Five steel strings, 0.25 to 0.58 mm thick and 10.5 mm apart, cross a banjo's bridge on this cap, which must pass their vibration on without wearing into grooves. It is glued to the bridge's top, 67.5 x 3.2 mm and 12.9 mm above the drum head; the bridge's tail side is upright, while its front leans inward by 0.22 mm and each end by 0.25 mm per millimetre of rise. The undersides of the strings must lie 15.1 mm above the head, each presses down with up to about 15 N, and the outer two are also pulled inward with about 10 N. Yearly need: 2,000.

Thin steel strings would saw into a soft wood, so the cap is rosewood, routed from strip with its grain along the length.

The cap is 3 mm high and carries on the bridge's slopes, which gives it a top 66 mm long and 2.5 mm thick. A thin top keeps the mass that the strings must move small and gives each one a short, definite bearing.

The slots are 0.8 mm deep, which puts the strings at 15.1 mm and leaves 2.2 mm of rosewood under them. The side pull on the outer strings is at least two thirds of their down force, enough to make them climb a shallow V. So the slots have upright walls and a round floor. All are 1 mm wide, which clears the thickest string and lets one cutter make all five.

The part in CadQuery (millimetres):

```python
"""Bridge cap."""

import cadquery as cq

BRIDGE_H = 15.9
CAP_H = 3
BRIDGE_L = (74, 66)
BRIDGE_T = (6, 2.5)
BRIDGE_PITCH = 10.5
GROOVE = 0.8
GROOVE_W = 1
BRIDGE_X = [(i - 2) * BRIDGE_PITCH for i in range(5)]


def bridge_size(sizes, z):
    return sizes[0] + (sizes[1] - sizes[0]) * z / BRIDGE_H


def bridge_slice(low, high):
    return (
        cq.Workplane("XY", origin=(0, 0, low))
        .moveTo(0, bridge_size(BRIDGE_T, low) / 2)
        .rect(bridge_size(BRIDGE_L, low), bridge_size(BRIDGE_T, low))
        .workplane(offset=high - low)
        .moveTo(0, bridge_size(BRIDGE_T, high) / 2)
        .rect(bridge_size(BRIDGE_L, high), bridge_size(BRIDGE_T, high))
        .loft(ruled=True)
    )


# upright walls keep the outer strings in against their side pull
grooves = (
    cq.Workplane("XZ")
    .pushPoints([(x, BRIDGE_H) for x in BRIDGE_X])
    .slot2D(2 * GROOVE, GROOVE_W, 90)
    .extrude(10, both=True)
)

cap = bridge_slice(BRIDGE_H - CAP_H, BRIDGE_H).cut(grooves)

result = cap
```
